- Makes up half the upright wall of an oil-filled capacitor can. A second copy, turned 180° about the can's upright axis, closes the wall.
- Datum: middle of the can's underside. The can measures 150 mm (x) by 343 mm (y). Bottom and lid have 4.5 mm corner radii, and leave the wall the height from z = 1.5 to 286 mm.
- Inside stands a paper-wrapped pack, 144 by 337 mm.
- Brackets meet both ends of the can; their side gussets land at x = ±49.5 to ±52.5 mm, and their 3 mm shelves run across from gusset to gusset at z = 0 and 151 mm. A rating plate covers the front end (y = -171.5 mm) out to x = ±35 mm.
- The can is full of oil with no gas. The contents change by an estimated 5 cm³ per kelvin, and the wall must follow them from 20 C down to -25 C without a void.
- It must stay oil-tight outdoors, in a ventilated case.
- 240 a year.

The wall has to hold oil and also breathe with it. From 20 to -25 C the contents of a can 150 mm wide shrink by 45 × 5 = 225 cm³, half of it for each broad side: 112 500 mm³ / (343 × 284.5) = 1.15 mm on average. I use 1.5 mm sheet, because bending stiffness grows with the cube of thickness: 2 mm would need 2.4 times the suction.

Stainless 304 is laser cut and bent twice. It has no zinc to spoil an oil-tight weld.

Each piece has one whole broad side, a leg of 115 mm at one end and one of 41 mm at the other. Turned round, the same piece completes the can. The front seam then falls at x = 37 mm, between the rating plate's edge at 35 and the gusset at 49.5. The brackets' shelves still cross both seams, so these are ground flush before the brackets go on.

An inside bend radius of 3 mm gives 4.5 mm outside, to match bottom and lid. The can is 156 mm wide, not the brief's 150. At -25 C the middle of a broad side moves in by about three times the average, 3.5 mm. At 150 mm the pack stands only 1.5 mm away, 2 mm too little: the wall would land on it, and a void could open in the oil. At 156 mm there are 4.5 mm beside each broad side. The extra 6 × 340 × 284.5 mm³ = 580 cm³ of oil shrinks by another 20 cm³, at 0.00075 per kelvin. That makes the travel 3 × 122 500 / (343 × 284.5) = 3.8 mm, and leaves 0.7 mm. The pack's ends keep 1.5 mm. Bottom and lid have to match, so I ask their designers to make both 156 mm wide, with the same corner radii.

The part in CadQuery (millimetres):

```python
"""Can half. One broad side and parts of both ends; two are butt welded, and the seams are ground flush.

z = 0 is the wall's lower edge, 1.5 above the can's underside.
"""

import cadquery as cq

CAN_W, CAN_D, CAN_H, CAN_R, CAN_SEAM = 156, 343, 290, 3, 37  # wide enough that the broad sides clear the pack at -25 C
CAN_T = 1.5  # wall and bottom; thin, so that the broad sides flex with the oil
LID_T = 4  # the lid's thickness, which the wall stops short by

x, y = CAN_W / 2, CAN_D / 2
outside = CAN_R + CAN_T  # outside radius of the bends

result = (
    cq.Workplane("XY")
    .moveTo(CAN_SEAM, -y)
    .lineTo(-x + outside, -y)
    .tangentArcPoint((-outside, outside))
    .lineTo(-x, y - outside)
    .tangentArcPoint((outside, outside))
    .lineTo(-CAN_SEAM, y)
    .lineTo(-CAN_SEAM, y - CAN_T)
    .lineTo(-x + outside, y - CAN_T)
    .tangentArcPoint((-CAN_R, -CAN_R))
    .lineTo(-x + CAN_T, -y + outside)
    .tangentArcPoint((CAN_R, -CAN_R))
    .lineTo(CAN_SEAM, -y + CAN_T)
    .close()
    .extrude(CAN_H - CAN_T - LID_T)
)
```
